A 14 mm electric line runs from a boat to the launcher of an underwater vehicle. This part anchors it under a frame rail, so that no tug reaches the actuator at its end.

- Rail: tube, 36 mm outside, with a 6.6 mm hole straight down through it for an M6 bolt.
- Tape 0.4 mm thick is wound round the rail from 18 mm ahead of that hole.
- The line runs along the rail, its axis 38 mm below the rail's, and is to be gripped ahead of the bolt. Ahead of the clamp it comes up from below, at about 70° to the rail.
- Pull along the line: 100 N.
- The line's jacket must not be pinched. The line can be threaded in from its end, before its plug is fitted.
- Salt water and sun. 20 a year.

I make foot and grip as one piece of sintered PA12, since a hollow seat, a cross bore and a nut pocket need no tooling that way.

The foot is a block 34 mm wide, hollowed to the rail's 18 mm radius, with a 6.6 mm hole for the bolt. From 16 mm ahead of the bolt the hollow is 0.6 mm deeper, which clears the tape.

The grip is a collar 36 mm long with a 14 mm bore and a 10 mm wall. The line is threaded through it. A 2 mm slit along its underside lets an M4 screw draw the collar onto the line, with its nut held in a hexagonal pocket. Closing it fully takes about 0.6 mm off the bore's diameter, spread over the 31 mm of bore behind its rounded mouth, so the jacket isn't pinched. The line pulls on the collar's front end, 48 mm ahead of the bolt, with 94 N down and 34 N ahead. The neck between collar and foot is about 16 × 9 mm, and sees 12 MPa. The foot's width is set by its bolt hole, which takes 3.9 N m: a foot 20 mm wide would see about 58 MPa there, and PA12 breaks at about 48. I make it as wide as the collar, 34 mm, which brings that down to 16 MPa. The bore's front mouth is rounded by 5 mm, since a tug from below would drag the jacket over a square edge. The grip itself needs a pull test.

CAD program (FreeCAD, mm):

```python
"""Line clamp."""

import math
import FreeCAD as App
import Part
from FreeCAD import Vector

CLEAR = {3: 3.4, 4: 4.5, 5: 5.5, 6: 6.6, 8: 9}  # ISO 273 medium
CAP_HEAD = {3: 5.5, 4: 7, 5: 8.5, 6: 10, 8: 13}  # ISO 4762
NUT = {4: (7, 3.2), 5: (8, 4.7), 6: (10, 5.2), 8: (13, 6.8), 12: (18, 6)}  # ISO 4032, M12 ISO 4035: across flats, height
RAIL_D = 36
LINE_SLIT, LINE_SCREW_Z, LINE_SCREW_SEAT = 2, 11.5, 7
LINE_D = 14

RAIL_R = RAIL_D / 2
LINE_Z = -RAIL_R - 20  # the line's axis, from the rail's


def make_line_clamp():
    """A slit collar that a screw draws onto the line."""
    front = Vector(-12, 0, LINE_Z)
    along = Vector(-1, 0, 0)
    collar = Part.makeCylinder(LINE_D / 2 + 10, 36, front, along)
    collar = collar.cut(Part.makeCylinder(LINE_D / 2, 36, front, along))
    mouth = [e for e in collar.Edges
             if isinstance(e.Curve, Part.Circle)
             and abs(e.Curve.Radius - LINE_D / 2) < 1e-4
             and abs(e.Curve.Center.x + 48) < 1e-4]
    collar = collar.makeFillet(5, mouth)  # the bore's front mouth, where a tug bends the line

    foot = Part.makeBox(30, 34, 9, Vector(-21, -17, -RAIL_R - 5))  # the width keeps the foot from breaking across its bolt hole
    clamp = collar.fuse(foot).removeSplitter()

    # the rail, with clearance behind the foot's bearing
    length = 3 * RAIL_D
    clamp = clamp.cut(Part.makeCylinder(RAIL_R, length, Vector(-length / 2, 0, 0), Vector(1, 0, 0)))
    clamp = clamp.cut(Part.makeCylinder(RAIL_R + 0.6, length, Vector(-16 - length, 0, 0), Vector(1, 0, 0)))

    # the slit
    clamp = clamp.cut(Part.makeBox(36, LINE_SLIT, RAIL_D, Vector(-48, -LINE_SLIT / 2, LINE_Z - RAIL_D)))

    # the nut's pocket
    screw_z = LINE_Z - LINE_SCREW_Z
    nut_r = (NUT[4][0] / 2 + 0.2) / math.cos(math.pi / 6)
    corners = [Vector(-30 + nut_r * math.cos(math.radians(60 * i)),
                      LINE_SCREW_SEAT,
                      screw_z + nut_r * math.sin(math.radians(60 * i))) for i in range(6)]
    nut = Part.Face(Part.makePolygon(corners + corners[:1])).extrude(Vector(0, 10, 0))
    clamp = clamp.cut(nut)

    # the foot's bolt hole, the screw's hole and its head's seat
    clamp = clamp.cut(Part.makeCylinder(CLEAR[6] / 2, RAIL_D, Vector(0, 0, -RAIL_D)))
    clamp = clamp.cut(Part.makeCylinder(CLEAR[4] / 2, 2 * LINE_SCREW_SEAT + 0.2,
                                        Vector(-30, LINE_SCREW_SEAT, screw_z), Vector(0, -1, 0)))
    clamp = clamp.cut(Part.makeCylinder((CAP_HEAD[4] + 0.6) / 2, 10.2,
                                        Vector(-30, -LINE_SCREW_SEAT, screw_z), Vector(0, -1, 0)))
    return clamp.removeSplitter()


result = make_line_clamp()
Part.show(result)
```
